An obstacle radar looks forward from a round bar low on a spraying drone. This part holds it there and keeps drips off the clamps and leads behind.

Datum: heights from the bar's axis, x from its middle; y = 0 is the front face of two clamp tabs.

- The tabs have M4 screws at x = ±22, height 49 mm. The clamps' bodies reach up to 17.5 mm.
- The radar is 79 mm wide, 100 high and 24 deep, with its lower edge at 27 mm. It weighs 0.13 kg.
- M3 screws pass through the radar from the front, at x = ±34, heights 60 and 120 mm. The M4 screws also end in its back.
- Drip cover is needed for at least 50 mm behind the tabs' front face.
- Landings reach 3 g. Spray and daily rinsing.
- 300 a year.

A back plate and a roof are all that is needed, so one strip of sheet with one bend does both. I use 5052-H32, 1.9 mm thick: it bends without cracking, stands the spray once anodised, and is soft enough for pressed-in nuts. At 3 g the radar pulls with only 4 N, so stiffness and handling set the thickness.

The plate is 79 mm wide, like the radar, and lies flat between it and the tabs. It starts at 20 mm, which clears the clamps by 2.5 mm. At 129 mm it turns back over a 2 mm inner radius and forms a hood that reaches 56 mm behind the tabs' front face.

Two 4.5 mm holes pass the M4 screws from the tabs into the radar's back. Four 4.2 mm holes take M3 clinch nuts, so the radar's front screws need no spanner behind. These four are drilled after bending, because the nuts need a clean, round hole.

The part in build123d (millimetres):

```python
"""Radar bracket. It stands before the clamps' tabs, its back on y = 0, and reaches rearward as a drip hood."""

from build123d import *

CLEAR = {3: 3.4, 4: 4.5, 6: 6.4}
CLINCH = {3: (4.2, 6.3, 1.5), 4: (5.4, 7.9, 2)}  # self-clinching nuts: hole, body, height
CLINCH_HOLE = CLINCH[3][0]
TAB_HOLE_X = 49
TRAY_T = 1.9
TRAY_BEND = 2
RADAR_SIZE = (79, 24, 100)
RADAR_CLAMP_X = 22
RADAR_SCREWS = [(x, z) for x in (-34, 34) for z in (60, 120)]
HOOD_L, HOOD_H, RADAR_PLATE_FROM = 56, 129, 20
DOWN = (Align.CENTER, Align.CENTER, Align.MAX)
CUT = Mode.SUBTRACT


def facing(point, way):
    """A place whose z axis points that way."""
    return Location(Plane(point, z_dir=way))


def drill(places, d, depth):
    """Holes that run against each place's z axis."""
    with Locations(*places):
        Cylinder(d / 2, depth, align=DOWN, mode=CUT)


def folded_section(plane, line):
    """A strip of the bracket's sheet along a middle line, with its bends."""
    with BuildSketch(plane) as strip:
        with BuildLine():
            FilletPolyline(*line, radius=TRAY_BEND + TRAY_T / 2)
        trace(line_width=TRAY_T)
    return strip.sketch


m = TRAY_T / 2
with BuildPart() as bracket:
    extrude(folded_section(Plane.YZ, [(-m, RADAR_PLATE_FROM), (-m, HOOD_H - m), (HOOD_L, HOOD_H - m)]), RADAR_SIZE[0] / 2, both=True)
    drill([facing((x, 0, TAB_HOLE_X), (0, 1, 0)) for x in (-RADAR_CLAMP_X, RADAR_CLAMP_X)], CLEAR[4], TRAY_T)
    drill([facing((x, 0, z), (0, 1, 0)) for x, z in RADAR_SCREWS], CLINCH_HOLE, TRAY_T)

result = bracket.part
```
